A diesel engine on rubber mounts has a steel exhaust pipe that leads down past the pump's bell housing. The pipe is clamped to the silencer at its top and needs a second support lower down, so that it moves with the engine and does not crack.

The nearest fixed point is an M8 bolt that holds the bell housing's flange. From that bolt, the pipe's axis is 68.4 mm to the side at the same height, and 20.5 mm in front of the flange face. The pipe runs vertically there and is 35 mm in diameter, with a 1.5 mm wall.

Pipe and heat sleeve weigh 0.5 kg. Count on 10 g of engine shake, of which this support takes half, 25 N. It gets as hot as the pipe. 200 a year.

The pipe's near side is 20.5 - 17.5 = 3 mm in front of the flange. A flat strip of 3 mm plate therefore fills the gap exactly: it lies under the bolt's head at one end and touches the pipe at the other, with no bend.

I laser-cut it from S235, which welds readily to the steel pipe. It is a slot shape, 22 mm wide and 90.4 mm long, with round ends. The 9 mm hole takes the existing bolt, so the engine needs no new fixing point.

It is weakest when the pipe shakes toward and away from the flange. From the bolt head's edge the lever is 62 mm, so 25 N gives 1.6 N m over 33 mm³, or 47 MPa. Sideways and up and down it is far stiffer. Pipe and stay are painted together in heat-resisting black.

The model, in CadQuery:

```python
"""Exhaust stay."""

import cadquery as cq

CLEAR = {3: 3.4, 5: 5.5, 6: 6.6, 8: 9, 10: 11, 12: 13.5, 16: 16.5}
EXHAUST_Y = -120
STAY_W = 22
STAY_T = 3
BELL_PCD = 146
BOTH = (-1, 1)
BELL_HOLES = [(y * BELL_PCD / 8**0.5, z * BELL_PCD / 8**0.5) for y in BOTH for z in BOTH]

reach = EXHAUST_Y - BELL_HOLES[0][0]

stay = (
    cq.Workplane("XY")
    .pushPoints([(reach / 2, 0)])
    .slot2D(abs(reach) + STAY_W, STAY_W)
    .moveTo(0, 0)
    .circle(CLEAR[8] / 2)
    .extrude(STAY_T)
)

result = stay
```
